- The visible cover of an air box worn on a child's wrist. It gets knocked and wiped.
- Origin on the seam, mid-box: x to the thumb, y to the elbow, z up.
- Lower half: 86 mm long, straight rear at y = 19.5, bowed front to y = −20, ends R 17.5. Tongues 3 × 1.2 mm rise 1.5 mm inside its rear wall at x = ±24.
- Two thread-forming screws, 2.9 × 9.5 mm with a 2.3 mm point, come up at (±34.5, 2). Their heads seat at z = −4.6 on 1.2 mm of plastic.
- Inside: a splitter 43 × 9 mm, centred on the seam, front face at y = 11.3. Its 36 × 6.4 mm plate fills a window in the rear wall.
- Five 6 mm tubes leave through the front, the first 2.2 mm below the seam and the others on it, at (x, y): (−37, −9.8), (−17, −17.7), (2, −19.1), (23.5, −16.3), (41.3, −3.5), heading −26, −16, 3, 26 and 92 degrees from −y towards x.
- No more than 10 mm above the seam. One per glove, 10,000 a year.

The screws end 4.9 mm above the seam, so bosses that stopped at the seam would give them under 3 mm of full thread behind the point. I let the bosses hang below it. They are 5.8 mm in diameter, run 8.8 mm from the ceiling to z = −3.4 and land on the lower half's plastic. That gives each screw 6 mm of full thread, twice its diameter, in a 2.3 mm pilot, and still leaves 1.1 mm of skin over the hole.

ABS takes knocks and moulds cleanly. Walls are 1.2 mm with one degree of draft. The top face lies 0.6 mm below a rounded 2.3 mm rim, so the rim takes the scuffs. A 0.3 mm groove along the seam hides any small mismatch between the halves.

The tube notches and the rear window open downwards, so the cover simply drops over the finished air lines. Two 1 mm ribs in front of the splitter keep it from moving forward when the hose is pushed on.

The model, in build123d:

```python
"""Box top."""

import math
from build123d import *

BOX_LENGTH, BOX_REAR, BOX_FRONT, BOX_END_R = 86, 19.5, 20, 17.5
SHELL_HEIGHT, SHELL_EDGE_R, DRAFT = 7.2, 1.8, 1
LEAN = math.tan(math.radians(DRAFT))
WALL = 1.2
RIM_WIDTH, FACE_DEPTH, SEAM_GROOVE = 2.4, 0.6, 0.3
PLAY = 0.1
SCREW_X, SCREW_Y = 34.5, 2
SCREW_LENGTH = 9.5
SCREW_HEAD_H = 2.4
SCREW_SEAT = -SHELL_HEIGHT + SCREW_HEAD_H + 0.2
COUNTERBORE_D = 6.2
PILOT_D = 2.3
BOSS_D = 5.8
WINDOW_LENGTH, WINDOW_HEIGHT = 36, 6.4
RIB_X, RIB_THICK, RIB_LENGTH = 20.4, 1, 4
PORTS = {"little": (-37, -9.8, -2.2, -26), "ring": (-17, -17.7, 0, -16), "middle": (2, -19.1, 0, 3), "index": (23.5, -16.3, 0, 26), "thumb": (41.3, -3.5, 0, 92)}
SPLITTER_DEPTH = 5.5
LID_THICK = 1.4
LID_Y = BOX_REAR - WALL - PLAY
SPLITTER_Y = LID_Y - LID_THICK
TUBE_D = 6


def stance(x, y, z, yaw=0, pitch=0, roll=0):
    return Pos(x, y, z) * Rot(0, 0, yaw) * Rot(pitch, 0, 0) * Rot(0, roll, 0)


def box_outline(inset=0.0, z=0.0):
    """Straight at the rear, bowed at the front, round at both ends."""
    x, y = BOX_LENGTH / 2 - BOX_END_R, BOX_REAR - BOX_END_R
    drop = BOX_FRONT + y
    bow = (x ** 2 + drop ** 2 - BOX_END_R ** 2) / (2 * (drop - BOX_END_R))
    r, way = BOX_END_R - inset, Vector(x, drop - bow).normalized()
    meet = Vector(x, y) + way * r
    with BuildSketch(Plane.XY.offset(z)) as outline:
        with BuildLine():
            Line((x, y + r), (-x, y + r))
            ThreePointArc((-x, y + r), (-x - r, y), (-meet.X, meet.Y))
            ThreePointArc((-meet.X, meet.Y), (0, inset - BOX_FRONT), meet)
            ThreePointArc(meet, (x + r, y), (x, y + r))
        make_face()
    return outline.sketch


def port_of(name):
    x, y, z, heading = PORTS[name]
    return stance(x, y, z, heading)


def box_openings():
    """Notches for the five tubes, and the window of the splitter's plate; all open towards the seam."""
    with BuildPart() as openings:
        for name in PORTS:
            drop = -PORTS[name][2]
            with BuildSketch(Plane(port_of(name) * Rot(90, 0, 0))):
                with Locations((0, drop / 2)):
                    SlotOverall(TUBE_D + 0.6 + drop, TUBE_D + 0.6, rotation=90) if drop else Circle(TUBE_D / 2 + 0.3)
            extrude(amount=5, both=True)
        with BuildSketch(Plane.XZ.offset(-BOX_REAR)):
            SlotOverall(WINDOW_LENGTH + 2 * PLAY, WINDOW_HEIGHT + 2 * PLAY)
        extrude(amount=WALL + 1.2, both=True)
    return openings.part


SCREWS = [(x, SCREW_Y) for x in (-SCREW_X, SCREW_X)]
RIBS = [(x, SPLITTER_Y - SPLITTER_DEPTH - PLAY - RIB_LENGTH / 2) for x in (-RIB_X, RIB_X)]


def shell_outside(way):
    """The outer body of the top (way 1) or the base (way -1)."""
    with BuildPart() as shell:
        loft([box_outline(), box_outline(SHELL_HEIGHT * LEAN, way * SHELL_HEIGHT)], ruled=True)
        fillet(shell.edges().group_by(Axis.Z)[-1 if way > 0 else 0], SHELL_EDGE_R)
        if way > 0:
            extrude(box_outline(RIM_WIDTH, SHELL_HEIGHT - FACE_DEPTH), FACE_DEPTH, mode=Mode.SUBTRACT)
        else:
            with Locations(*[(x, y, -SHELL_HEIGHT) for x, y in SCREWS]):
                Cone(COUNTERBORE_D / 2 + 0.05, COUNTERBORE_D / 2, SHELL_HEIGHT + SCREW_SEAT, align=(Align.CENTER, Align.CENTER, Align.MIN), mode=Mode.SUBTRACT)
    return shell.part


def shell_room(way, depth):
    with BuildPart() as room:
        loft([box_outline(WALL), box_outline(WALL + depth * LEAN, way * depth)], ruled=True)
        fillet(room.edges().group_by(Axis.Z)[-1 if way > 0 else 0], 0.6)
    return room.part


ceiling = SHELL_HEIGHT - FACE_DEPTH - WALL
boss_end = SCREW_SEAT + WALL
with BuildPart() as top:
    add(shell_outside(1))
    add(shell_room(1, ceiling), mode=Mode.SUBTRACT)
    extrude(box_outline(-1) - box_outline(SEAM_GROOVE), SEAM_GROOVE, dir=(0, 0, 1), mode=Mode.SUBTRACT)
    with BuildSketch(Plane.XY.offset(ceiling)):  # screw bosses
        with Locations(*SCREWS):
            Circle(BOSS_D / 2)
    extrude(amount=boss_end - ceiling, taper=DRAFT / 2)
    with BuildSketch(Plane.XY.offset(boss_end)):
        with Locations(*SCREWS):
            Circle(PILOT_D / 2 + 0.04)
    extrude(amount=SCREW_SEAT + SCREW_LENGTH + 0.6 - boss_end, taper=DRAFT / 2, mode=Mode.SUBTRACT)
    with BuildSketch(Plane.XY.offset(ceiling)):  # ribs that hold the splitter against the rear wall
        with Locations(*RIBS):
            Rectangle(RIB_THICK, RIB_LENGTH)
    extrude(amount=1 - ceiling, taper=DRAFT / 2)
    add(box_openings(), mode=Mode.SUBTRACT)

result = top.part
```
